This is the moving frame between four lifting nuts and the deck of a cart-lifting vehicle. Zero is the lift's centre, at the nuts' flange faces. The nuts stand at ±67.9, ±67.9 mm: 30 mm bodies pointing up, 60 mm flanges below with eight M5 threads on a 48 mm circle, and they may stop at any angle. Guide bushes, 28 mm with a 48 mm flange on top, sit at ±70, ±135; each has four M4 screws on a 38 mm circle and shifts 0.5 mm any way to find its post. The deck's two rails, 18 mm wide, run fore and aft at y = ±182, undersides at +132. A 60 mm square motor stands in the centre, its plugs and leads reaching 85 mm forward. A sensor at x = 0, y = 110 must see an edge within 4 mm. Up to 1 kN comes down at a rail corner while the vehicle brakes. There is 276 mm of length and 388 of width.

The load enters high and wide and leaves low and near the centre. One 5 mm S235 sheet, laser-cut and bent into a U, joins the two: a 230 x 324 mm floor, and two cross walls whose ends rise as horns to the rails.

The walls are 75 mm high in the middle. 1,000 N at 114 mm from rail to nut gives 114 N m, and on 5 x 75² / 6 = 4,690 mm³ that is 24 MPa.

From wall to nut the same load crosses 45 mm of floor, which is 45 N m. Beside the motor opening, the front nut's hole and the bush's hole, only 66 mm of sheet is left on each side. On 66 x 5² / 6 = 275 mm³ that is about 160 MPa, and the floor would bend and tilt the nuts. So two separate ribs, 5 mm thick and 40 high, must be welded onto the floor at y = ±101, running fore and aft from wall to wall. On 5 x 40² / 6 = 1,330 mm³ a rib alone takes the 45 N m at 33 MPa.

A 130 x 72 mm opening, shifted 25 mm forward, clears motor and leads. Round each nut are four curved slots, each spanning 45°, the step between the nut's eight threads. So every slot always shows a thread, and the nut is screwed fast wherever it comes to bear. The bush holes are 1.5 mm oversize so the bushes can find their posts. The sides are cut back to y = 108, which leaves the sensor a 2 mm gap.

The part in CadQuery (millimetres):

```python
"""Carriage."""

import math
import cadquery as cq

SIDES = (-1, 1)  # left, right; also front, rear
CORNERS = [(-1, -1), (-1, 1), (1, -1), (1, 1)]
CLEAR = {3: 3.4, 4: 4.5, 5: 5.5, 6: 6.6}  # clearance holes
BEND_R = {1.5: 1.5, 2: 2, 3: 3, 4: 4, 5: 6, 6: 8}  # inside bend radius for each thickness
HEIGHT = 350
DECK_T = 6
DECK_Z = HEIGHT - DECK_T
BUFFER_T = 10
PLATE_Z = 158
PLATE_T = 10
PLATE_TOP = PLATE_Z + PLATE_T
MODULE = 2
TEETH = 48
JACK_ANGLES = (45, 135, 225, 315)
JACKS = [(MODULE * TEETH * math.cos(math.radians(a)), MODULE * TEETH * math.sin(math.radians(a))) for a in JACK_ANGLES]
NUT_D = 30
NUT_PCD = 48
NUT_HOLES = 8  # under slots that span one step, so that a nut is screwed fast at any angle
POST_AT = (70, 135)
POSTS = [(sx * POST_AT[0], sy * POST_AT[1]) for sx, sy in CORNERS]
GUIDE_D = 28
GUIDE_L = 37
GUIDE_FLANGE_T = 6
GUIDE_PCD = 38
GUIDE_FLOAT = 1  # on its screws, until it has found its post
CARRIAGE_T, CARRIAGE_L, CARRIAGE_W = 5, 230, 324
GUIDE_Z = PLATE_TOP + BUFFER_T + GUIDE_L - GUIDE_FLANGE_T
CARRIAGE_Z = GUIDE_Z - CARRIAGE_T
DECK_RAIL, DECK_RAIL_Y = (388, 18, 8), 182
LIMIT_FACE_Y = 110
UP = (True, True, False)


def ring_of(pcd, count, start=0, x=0, y=0):
    """Even places on a bolt circle about x, y."""
    angles = [math.radians(start + k * 360 / count) for k in range(count)]
    return [(x + pcd / 2 * math.cos(a), y + pcd / 2 * math.sin(a)) for a in angles]


def bore(d, places):
    return cq.Workplane("XY").pushPoints(places).circle(d / 2).extrude(CARRIAGE_T)


def pocket(length, width, places, r):
    return cq.Workplane("XY").pushPoints(places).rect(length, width).extrude(CARRIAGE_T).edges("|Z").fillet(r)


def arc_slot(center, radius, start, span, width):
    """A round-ended slot along an arc about center."""

    def at(r, angle):
        a = math.radians(angle)
        return (center[0] + r * math.cos(a), center[1] + r * math.sin(a))

    inner, outer = radius - width / 2, radius + width / 2
    middle, end = start + span / 2, start + span
    tip_r, tip_angle = math.hypot(radius, width / 2), math.degrees(math.atan2(width / 2, radius))
    return (
        cq.Workplane("XY")
        .moveTo(*at(inner, start))
        .threePointArc(at(inner, middle), at(inner, end))
        .threePointArc(at(tip_r, end + tip_angle), at(outer, end))
        .threePointArc(at(outer, middle), at(outer, start))
        .threePointArc(at(tip_r, start - tip_angle), at(inner, start))
        .close()
        .extrude(CARRIAGE_T)
    )


GUIDE_SCREW_AT = [at for post in POSTS for at in ring_of(GUIDE_PCD, 4, 45, *post)]

top = DECK_Z - DECK_RAIL[2] - CARRIAGE_Z
horn, waist = DECK_RAIL_Y + DECK_RAIL[1] / 2, CARRIAGE_W / 2

# the bent sheet
inside = (
    cq.Workplane("XY", origin=(0, 0, CARRIAGE_T))
    .box(CARRIAGE_L - 2 * CARRIAGE_T, 2 * horn + 2, top, centered=UP)
    .edges("|Y and <Z")
    .fillet(BEND_R[CARRIAGE_T])
)
carriage = (
    cq.Workplane("XY")
    .box(CARRIAGE_L, 2 * horn, top, centered=UP)
    .edges("|Y and <Z")
    .fillet(BEND_R[CARRIAGE_T] + CARRIAGE_T)
    .cut(inside)
)

half = [(waist, -1), (waist, 50), (horn, 100), (horn, top), (waist - 10, top), (waist - 60, 75)]
side_view = (
    cq.Workplane("YZ")
    .polyline(half + [(-y, z) for y, z in reversed(half)])
    .close()
    .extrude(CARRIAGE_L, both=True)
)

carriage = (
    carriage.intersect(side_view)
    .cut(pocket(130, 72, [(-25, 0)], 8))  # the motor and its cables stand in it
    .cut(pocket(60, 2 * (waist - LIMIT_FACE_Y + 2), [(0, side * waist) for side in SIDES], 5))  # the lift sensors read its edge
    .cut(bore(NUT_D + 1, JACKS))  # the nuts find their screws before they are tightened
    .cut(bore(GUIDE_D + GUIDE_FLOAT + 0.5, POSTS))
)
for jack in JACKS:
    for angle in JACK_ANGLES:
        carriage = carriage.cut(
            arc_slot(jack, NUT_PCD / 2, angle - 180 / NUT_HOLES, 360 / NUT_HOLES, CLEAR[5] + 0.5)
        )
carriage = carriage.cut(bore(4, GUIDE_SCREW_AT))

result = carriage
```
